- Job: the fixed foot of a table-top robot arm. It carries the first joint and takes in the supply cable. 1,000 a year.
- Datum: mounting face z = 0, on the arm's vertical axis; 0° points to the cable.
- Below: a 170 mm square plate with four M8 threads on a 132 mm circle at 45°, and two 8 mm dowels on that circle at 90° and 270°, 6 mm proud. Screws are driven from above.
- Above: a turned spigot, 100 mm h7, from z = 68 upward, with 12 radial M4 threads at z = 72.5, the first at 15°, and a 4 mm radial pin at 0°. The turning housing begins at z = 79.
- Side: a socket with M25 x 1.5 thread, axis at z = 37, seated 72 mm from the arm's axis.
- Inside: two inline plugs on the socket's leads, about 25 x 10 mm, need holding. A 200 mm loop of harness hangs there.
- Load: tilting moment 142 N m at rest, about 200 in motion.
- Indoors, wiped with damp cloths.

The base is a hollow bell with a side boss and inner shelves, so it is gravity die cast in A356-T6 round a core. Only the foot, mouth, boss, bolt pockets and holes are machined.

It flares from 112 mm at the mouth to 149 at the foot, which brings the 132 mm bolt circle under metal. Pockets of 15 mm let the M8 heads down onto a 10 mm foot. The room inside is 110 mm across there, which leaves 3.5 mm behind each pocket.

Below the mouth the wall is 5 mm thick. At 200 N m it sees 200,000 / (π × 53.5² × 5) = 4.4 MPa.

The mouth is bored 100 H7, with 12 countersunk holes and a slot for the pin. One dowel has a round hole and the other a radial slot, so small errors in their spacing don't jam the foot.

Two cast shelves, 5 mm thick, carry the inline plugs. A 4 mm hole in each takes a cable tie. The shelves end 33 mm from the axis and leave the middle free for the harness loop.

CAD program (build123d, mm):

```python
"""Base."""

import math
from collections import namedtuple
from types import SimpleNamespace
from build123d import *

SHOULDER_HEIGHT = 147  # mounting face to axis 2
PITCH = {2: 0.4, 2.5: 0.45, 3: 0.5, 4: 0.7, 5: 0.8, 6: 1, 8: 1.25}  # ISO 261, coarse
CLEARANCE = {2: 2.4, 2.5: 2.9, 3: 3.4, 4: 4.5, 5: 5.5, 6: 6.6, 8: 9}  # ISO 273, medium
COUNTERSINK = {3: 6.8, 4: 9}
PLAY = 0.02  # off the radius of a pilot in an H7 bore
DOWEL_TRAVEL = 1  # of a dowel along its slot
LEAD_IN = 0.5
BOARD = 1.6
STOCK = 2  # left for machining on the A356 castings, which are first solution treated and aged to T6
JOINT_SIZES = dict(
    name=("Large", "Small"),
    radius=(60, 40),
    port_z=(68, 59),  # front face to the port's axis
    port=(77, 57),  # axis to the front face of the next joint
    port_r=(56, 37),
    blend=(5, 6),
    top=(159, 127),  # crown of the cap
    seam=(114, 91),  # the cap's slanted seam, on the axis
    slant=(20, 24),
    cap_taper=(4.5, 2.5),
    cap_edge=(4, 4),
    cap_crown=(2, 2),
    cap_wall=(2.4, 2),
    band=(10.5, 8),  # width of the joint band
    band_wall=(3, 2.4),
    wall=(5, 3.5),
    spigot_r=(50, 32.5),  # output flange in the next link
    spigot=(10, 8),
    link_screw=((4, 12, 12), (3, 10, 8)),  # thread, length, count
    link_screw_z=(-6.5, -5),
    link_pin=((4, 12), (3, 10)),  # clocks a spigot in its link
    pocket_r=(43, 26),  # in the output flange
    pocket_z=(-3, -2),
    flange_screw=((5, 16, 10), (4, 12, 6)),
    flange_pcd=(52, 32),
    dowel=((4, 10), (3, 8)),
    flange_pilot_r=(15, 12),
    seal_r=(55, 37.5),
    seal=(5, 4),
    bearing_z=(6, 5),  # front of the crossed roller bearing
    bearing_back=(22, 17),  # of its outer ring
    bearing_flange=(6, 5),
    bearing_body_r=(44, 30),
    race_r=(32, 22),
    roller=(4, 3),
    seat_r=(54, 36.5),  # room for bearing and torque ring
    ledge_r=(46, 31.5),  # one bore centres torque ring and stator carrier
    front_ledge=((28, 36), (21, 28)),
    rear_ledge=((76, 86), (63, 70)),
    ledge_pcd=(100, 68),
    bearing_screw=((4, 20, 12), (2.5, 16, 12)),
    carrier_screw=((4, 12, 4), (2.5, 8, 4)),
    carrier_screw_start=(65, 45),
    cable_way=(22, 16),
    flex_r=(31.5, 21.4),  # strain wave sizes 25 and 17
    flex_boss=((20, 5), (14, 3.5)),  # radius, thickness
    flex_bore_r=(10, 8),
    flex_pcd=(30, 22),
    flex_screw=((6, 16, 8), (3, 10, 10)),
    spline_z=(46, 40.5),
    spline=(10, 6.5),
    spline_r=(42.5, 30),
    spline_pcd=(75, 54),
    spline_screw=((4, 16, 16), (3, 12, 12)),
    gauge_r=((33, 34.2), (22.5, 23.4)),  # gauged wall of the torque ring
    gauge_end=(40, 35),
    cam_screw=((3, 12, 4), (2, 8, 4)),
    shaft_z=(53, 44.5),
    shaft_bore_r=(9, 8.75),
    front_bearing=((30, 42, 7), (25, 37, 7)),  # 6806, 6805
    front_bearing_z=(59, 49.5),
    rear_bearing=((25, 37, 7), (25, 32, 4)),  # 6805, 6705
    rear_bearing_z=(100, 79),
    wave_washer=((32.1, 36.5), (28.5, 31.5)),  # bore and outside; it presses on the rear bearing's outer ring only
    tube_bearing=((15, 21, 4), (15, 21, 4)),  # 6702 on a cable tube of 15 x 1, whose bore passes the harness's finished plugs
    stator_r=(38, 25),
    stator_bore_r=(25.5, 17.5),
    stator_rim=(2, 1.6),
    stator_z=(71, 61),
    stack=(26, 14),
    winding=(5, 4),
    rotor_bore_r=(19, 14),
    carrier_wall=(4, 3),
    carrier_flange=(5, 2.5),
    shield_top=(109, 85),
    key=((3, 10, 1.8), (2, 8, 1.2)),  # DIN 6885 A: width, length, depth in the shaft
    brake_r=(38, 24),
    brake=(15, 12),
    brake_hub=(3, 2),  # its wall
    brake_pcd=(68, 42),
    brake_screw=((3, 16, 3), (2.5, 12, 3)),
    brake_grip=(10.5, 7.5),
    code_r=(22, 22),  # encoder rings
    pillar_r=(42, 28),
    pillars=((32, 8), (28, 6)),  # under the driver and the cap
    post=(22, 18),  # under the encoder reader
    board_r=(48, 32),
    board_bore_r=(8.5, 6.5),
    tube_socket_r=(10.9, 8.4),  # where the harness leaves its plugs for the cable tube
    board_flat=(45.5, 28),  # where the harness turns down
    lead_r=(51, 33.4),  # where leads pass the boards
    lane_r=(3, 2),  # of the harness in the cable tube
    phase_wire=(2.4, 1.5),  # 2 and 0.75 mm2
)
LARGE, SMALL = (SimpleNamespace(**{size: both[k] for size, both in JOINT_SIZES.items()}) for k in (0, 1))
JOINT_GAP = 1  # between a housing and the link that it turns
GLAND = 1.2
for j in (LARGE, SMALL):
    j.seam_rise = j.radius * math.tan(math.radians(j.slant))
    j.bore_r = j.radius - j.wall
    j.flex_z = j.bearing_back + 2
    j.gear_room_top = j.spline_z + j.spline + j.spline_screw[0] + 1
    j.skirt_top = j.gear_room_top + 5.5
    j.skirt_r = j.spline_r + 0.2
    j.gland_r, j.gland_z = j.skirt_r - GLAND, j.gear_room_top + 1.6
    j.way_floor = j.stator_r + j.carrier_wall + 0.5
    j.flange_top = j.rear_ledge[1] + j.carrier_flange
    j.stack_top = j.stator_z + j.stack
    j.carrier_top = j.stack_top + j.winding + 3
    j.rear_bearing_top = j.rear_bearing_z + j.rear_bearing[2]
    j.tail_r = j.rear_bearing[0] / 2 - 0.1
    j.key_z = j.shield_top + j.brake / 2 - 1
    j.cam_pcd = j.front_bearing[0] / 2 + j.shaft_bore_r
    j.reader_z = j.shield_top + j.post
    j.driver_z = j.shield_top + j.pillars[0]
    j.cap_seat = j.driver_z + BOARD + j.pillars[1]
    j.shaft_end = j.reader_z - 2.5
    j.tube_r = j.tube_bearing[0] / 2
    j.tube_z = j.pocket_z + 2
    j.tube_end = j.reader_z + 7.6
    j.set_screw_z = j.reader_z + 6.3
FOOT_R, FOOT = 74.5, 10
BASE_HEIGHT = SHOULDER_HEIGHT - LARGE.port_z - JOINT_GAP
BASE_WAIST = 58  # where the flare ends
BASE_PCD, BOLT_POCKET = 132, 15  # DIN 974-1 counterbores for M8
BASE_ROOM_R = (BASE_PCD - BOLT_POCKET) / 2 - 3.5  # leaves a wall behind each bolt pocket
BASE_DOWEL = 8
INLET_Z, INLET_FACE, INLET_R = 37, 72, 20
INLET_THREAD = (25, 1.5)
SHELF_Z, SHELF, SHELF_WIDTH, SHELF_EDGE = 53, 5, 14, 33  # top, thickness, width, and its edge from the axis
SHELF_SEAT, SHELF_HOLE, SHELF_ROUND = 10.5, 4, 2  # what the tie spans, its hole, and the cast radii
SHELF_HOLE_R = SHELF_EDGE + SHELF_SEAT + 1.5
UP = (Align.CENTER, Align.CENTER, Align.MIN)
DOWN = (Align.CENTER, Align.CENTER, Align.MAX)
Z = Vector(0, 0, 1)
Holes = namedtuple("Holes", "kind d pcd count start z way depth counterbore", defaults=[None])
Spokes = namedtuple("Spokes", "kind d count start z r depth")


def polar(r, angle, z=0.0):
    return Vector(r * math.cos(math.radians(angle)), r * math.sin(math.radians(angle)), z)


def angles(count, start=0.0):
    return [start + k * 360 / count for k in range(count)]


def outward(r, angle, z):
    """A plane on the radius r whose normal points away from the axis, with its x along the axis."""
    return Plane(polar(r, angle, z), x_dir=Z, z_dir=polar(1, angle))


def flare(step, length):
    """Radius of the arc that leaves a cylinder smoothly and rises by step over length."""
    return (step**2 + length**2) / (2 * step)


def corners(profile):
    """Points (r, z, radius of the arc that ends there) of a half section given as (r, z[, chamfer[, arc radius]])."""
    full = [(*point, 0, 0)[:4] for point in profile]
    points = []
    for before, (r, z, bevel, arc), after in zip(full[-1:] + full, full, full[1:] + full[:1]):
        for other in (before, after) if bevel else (before,):
            share = bevel / math.dist((r, z), other[:2])
            points.append((r + (other[0] - r) * share, z + (other[1] - z) * share, arc))
    return points


def half_section(profile, rounded=(), radius=0):
    """The sketch of a turned shape; the corners listed in rounded take the radius."""
    points = corners(profile)
    with BuildSketch(Plane.XZ, mode=Mode.PRIVATE) as section:
        with BuildLine():
            for start, (r, z, arc) in zip(points[-1:] + points, points):
                if arc:
                    RadiusArc(start[:2], (r, z), arc)
                else:
                    Line(start[:2], (r, z))
        make_face()
        if rounded:
            fillet([v for v in section.vertices() if any(math.dist((v.X, v.Y), p[:2]) < 1e-6 for p in rounded)], radius)
    return section.sketch


def tap_run_out(d):
    """How much deeper than its thread a blind hole is drilled."""
    return round(3 * PITCH[d], 1)


def drill(*patterns):
    for h in patterns:
        steps = [(h.d, h.depth)] + ([h.counterbore] if h.counterbore else [])
        if h.kind == "blind":
            steps.append((h.d - PITCH[h.d], h.depth + tap_run_out(h.d)))
        with Locations(*[polar(h.pcd / 2, a, h.z) for a in angles(h.count, h.start)]):
            for d, depth in steps:
                Cylinder(d / 2, depth, align=UP if h.way > 0 else DOWN, mode=Mode.SUBTRACT)


def cut_dowel_slot(h):
    """A slot along the radius: its dowel only clocks the piece, which a pilot or another dowel has placed."""
    width = h.d + 2 * PLAY
    with BuildSketch(Plane.XY.offset(h.z), mode=Mode.PRIVATE) as slot, PolarLocations(h.pcd / 2, h.count, h.start):
        SlotCenterToCenter(DOWEL_TRAVEL, width)
    extrude(slot.sketch, amount=h.way * h.depth, mode=Mode.SUBTRACT)


def spoke_places(s, frame=Plane.XY):
    return [frame.location * outward(s.r, a, s.z).location for a in angles(s.count, s.start)]


def cross_drill(s, frame=Plane.XY):
    for at in spoke_places(s, frame):
        with Locations(at):
            if s.kind == "sunk":
                mouth, bore = COUNTERSINK[s.d] / 2, CLEARANCE[s.d] / 2
                CounterSinkHole(bore, mouth, s.depth, counter_sink_angle=90)
            else:
                Cylinder(s.d / 2, 2 * s.depth, mode=Mode.SUBTRACT)


def link_holes(j):
    """Countersunk holes round the mouth of a link, on the datum of the joint that it fits."""
    d, _, count = j.link_screw
    return Spokes("sunk", d, count, 180 / count, j.link_screw_z, j.port_r, j.port_r - j.spigot_r + 1)


def link_slot(j):
    """Width and depth of the slot in a link's mouth that takes the spigot's pin."""
    d = j.link_pin[0]
    return d + PLAY, d / 2 + 0.5 - j.link_screw_z - JOINT_GAP


def cut_mouth(j, frame=Plane.XY):
    """The H7 bore in a link that takes an output flange or a tube's spigot."""
    floor, r = -JOINT_GAP - j.spigot, j.spigot_r
    bore = half_section([(0, floor), (r, floor), (r, -JOINT_GAP - LEAD_IN), (r + LEAD_IN, -JOINT_GAP), (0, -JOINT_GAP)])
    revolve(frame.location * bore, Axis(frame.origin, frame.z_dir), mode=Mode.SUBTRACT)
    cut_mouth_wall(j, frame)


def cut_mouth_wall(j, frame=Plane.XY):
    """The screw holes round a link's mouth, and the slot that clocks it."""
    cross_drill(link_holes(j), frame)
    with Locations(frame.location * Pos(j.spigot_r - 1, 0, -JOINT_GAP)):
        Box(j.port_r - j.spigot_r + 2, *link_slot(j), align=(Align.MIN, Align.CENTER, Align.MAX), mode=Mode.SUBTRACT)


BASE_MOUTH = Plane.XY.offset(BASE_HEIGHT + JOINT_GAP)
BASE_INLET = outward(INLET_FACE, 0, INLET_Z)


def base_skin(stock=0):
    r, step = LARGE.port_r, FOOT_R - LARGE.port_r
    profile = [(0, -stock), (FOOT_R, -stock), (FOOT_R, FOOT + 2), (r, BASE_WAIST, 0, flare(step, BASE_WAIST - FOOT - 2)), (r, BASE_HEIGHT + stock), (0, BASE_HEIGHT + stock)]
    with BuildPart() as skin:
        revolve(half_section(profile, [profile[2]], 3).rotate(Axis.Z, 180), Axis.Z)
        with BuildSketch(BASE_INLET.offset(stock)):
            Circle(INLET_R)
        extrude(amount=-INLET_FACE / 2)
    return skin.part


def base_core(prints=1):
    r = LARGE.spigot_r - STOCK
    steps = [(BASE_ROOM_R, FOOT + 8), (r + 3, INLET_Z + 8), (r + 3, BASE_WAIST), (r, BASE_WAIST + 6)]
    with BuildPart() as core:
        revolve(half_section([(0, -prints), (BASE_ROOM_R, -prints), *steps, (r, BASE_HEIGHT + prints), (0, BASE_HEIGHT + prints)], steps, 5).rotate(Axis.Z, 180), Axis.Z)
        with BuildSketch(*[outward(SHELF_EDGE, a, SHELF_Z - SHELF / 2) for a in angles(2, 90)]):
            RectangleRounded(SHELF, SHELF_WIDTH, SHELF_ROUND)
        extrude(amount=BASE_ROOM_R - SHELF_EDGE, mode=Mode.SUBTRACT)
        fillet([e for e in core.edges(Select.NEW) if abs(e.center().Y) > r], SHELF_ROUND)
    return core.part


def shelf_holes():
    return Holes("clear", SHELF_HOLE, 2 * SHELF_HOLE_R, 2, 90, SHELF_Z, -1, SHELF)


def base_holes():
    return [Holes("clear", CLEARANCE[8], BASE_PCD, 4, 45, 0, 1, FOOT),
            *(Holes(kind, BASE_DOWEL, BASE_PCD, 1, a, 0, 1, 7) for kind, a in zip(("ream", "slot"), angles(2, 90)))]


*holes, slot = base_holes()
with BuildPart() as part:
    add(base_skin())
    add(base_core(), mode=Mode.SUBTRACT)
    cut_mouth(LARGE, BASE_MOUTH)
    with Locations(*[polar(BASE_PCD / 2, a, FOOT) for a in angles(4, 45)]):
        Cylinder(BOLT_POCKET / 2, BASE_HEIGHT, align=UP, mode=Mode.SUBTRACT)
    drill(*holes, shelf_holes())
    cut_dowel_slot(slot)
    with Locations(BASE_INLET):
        Hole(INLET_THREAD[0] / 2, INLET_R + 4)

result = part.part
```
